Design the left inner wall of a cabinet with five rows of slide-in modules; 1,500 are needed a year, for dry rooms. Datum: x from the cabinet's middle, y back from the front-cover plane, z from the floor.

- Five shelves end against it at x −202.4, tops at z 91 and every 92 mm up. Each carries 20 kg, shared with two other supports. Modules pass inboard of that plane.
- It stands on a floor at z 65, with M4 screws from below at x −192, y 100, 335 and 570. A deck rests on it at z 549.8. The floor's rim, just inside the side panel's side and front edge, rises to z 90. A levelling foot in a block 25 mm wide and 30 mm deep comes up through the floor at x −195, y 35, to z 89. Two castor beams lie across the floor, from y 67 to 161 and from y 529 to 623, and end at x −181. A bulkhead behind the modules is welded to the wall's inner face from y 565 to 590.
- The side panel covers it at x −218.8 and folds round its front at y 1.2. M3 screws: y 15, z 112, 295, 478; and from the front at x −209.5, z 173, 357, 541.
- Cover clips, 7 mm wide and 6 mm high, enter at x −209.5, z 137 and every 92 mm up. Pins of 4.5 mm enter 26.5 mm above and below each, to y 14.5. It must touch neither.

Wall and front post are one piece of 1.2 mm galvanised DX51D, punched and folded. The shelves can be spot welded straight to it, and the zinc does for a dry room.

Three bends turn the front of the sheet into a post 16.4 mm wide and 27.8 mm deep. That puts a face behind the side panel's side and another behind its front edge, both with M3 collars. It also leaves 13 mm behind the tips of the cover pins.

The post has 8 × 8 mm windows for the clips and 6.5 mm holes for the pins. The pins have 1 mm of clearance, the clips 1 mm above and below and 0.5 mm at the sides, which leaves locating and holding the covers to the side panel.

A foot turned inward, 19.6 mm wide, has three M4 collars for the screws from below. A flange turned outward at the top carries the deck. Both run from y 80 to 590, while the post begins higher, at z 91.

The part in CadQuery (millimetres):

```python
"""Left wall."""

import cadquery as cq

WIDTH = 440
SHEET = 1.2
PLATE = 2
CORNER = 2.5  # a flange ends this far short of the next
BASE_Z, FIRST_ROW, ROW_PITCH, BAY_PITCH = 63, 91, 92, 203
ROWS = [FIRST_ROW + ROW_PITCH * i for i in range(5)]
DECK_Z, FLOOR_Z = ROWS[-1] + ROW_PITCH, BASE_Z + PLATE
INSIDE = WIDTH / 2 - SHEET
WALL_X = BAY_PITCH - SHEET / 2
FACE_Y = 29
DECK_Y = 80
WALL_END = 590
POST_X = 209.5
PIN_Z = 26.5
PIN_D = 4.5
CLIP_SLOT = (8, 5)
SIGNS = (-1, 1)

# Outer faces of the flanges, each plane looking into the sheet
BASE = cq.Plane.named("XY", origin=(0, 0, FLOOR_Z))
OUTSIDE = cq.Plane.named("YZ", origin=(-INSIDE, 0, 0))
FRONT = cq.Plane.named("ZX", origin=(0, SHEET, 0))  # points are (z, x)

BASE_SEATS = [(-192, y) for y in (100, 335, 570)]
TO_WALL = [(15, z) for z in (112, 295, 478)]
POST_SEATS = [(z + 82, -POST_X) for z in ROWS[::2]]
PIN_SEATS = [(z + ROW_PITCH / 2 + s * PIN_Z, -POST_X) for z in ROWS for s in SIGNS]
CLIP_SEATS = [(z + ROW_PITCH / 2, -POST_X) for z in ROWS]


def bent(plane, path, span, t=SHEET):
    """Bent sheet that lies to the left of path, between two offsets along the plane's normal."""
    line = [cq.Vector(*p) for p in path]
    normals = [cq.Vector(0, 0, 1).cross((b - a).normalized()) for a, b in zip(line, line[1:])]
    turns = list(zip([normals[0], *normals], [*normals, normals[-1]]))
    other = [p + (a + b) * (t / (1 + a.dot(b))) for p, (a, b) in zip(line, turns)]
    length = span[1] - span[0]
    section = cq.Workplane(plane).workplane(offset=span[0])
    sheet = section.polyline([*line, *other[::-1]]).close().extrude(length)
    for p, q, (a, b) in list(zip(line, other, turns))[1:-1]:
        outer, inner = (p, q) if a.cross(b).z > 0 else (q, p)
        for corner, radius in ((inner, t), (outer, 2 * t)):
            middle = section.plane.toWorldCoords(corner + cq.Vector(0, 0, length / 2))
            sheet = sheet.edges(cq.selectors.NearestToPointSelector(middle.toTuple())).fillet(radius)
    return sheet


def pins(plane, points, d, depth=SHEET):
    return cq.Workplane(plane).pushPoints(points).circle(d / 2).extrude(depth)


def collars(body, plane, points, thread, t=SHEET, height=1):
    """Tapped collars, drawn out of the sheet's far side."""
    body = body.union(pins(plane, points, thread + t, t + height))
    return body.cut(pins(plane, points, thread, t + height))


def make_left_wall():
    x, under_deck = -WALL_X - SHEET, DECK_Z - 2 * SHEET
    wall = bent(
        "XY",
        [(x, WALL_END), (x, FACE_Y), (-INSIDE, FACE_Y), (-INSIDE, SHEET), (-WALL_X, SHEET)],
        (FIRST_ROW, under_deck - CORNER),
    )
    flanges = bent(
        "XZ",
        [(1.5 - INSIDE, under_deck), (x, under_deck), (x, FLOOR_Z), (-184, FLOOR_Z)],
        (-WALL_END, -DECK_Y),
    )
    wall = wall.union(flanges)
    wall = collars(wall, OUTSIDE, TO_WALL, 3)
    wall = collars(wall, FRONT, POST_SEATS, 3)
    wall = collars(wall, BASE, BASE_SEATS, 4)
    wall = wall.cut(pins(FRONT, PIN_SEATS, PIN_D + 2))
    windows = cq.Workplane(FRONT).pushPoints(CLIP_SEATS).rect(8, CLIP_SLOT[0]).extrude(SHEET)
    return wall.cut(windows)


result = make_left_wall()
```
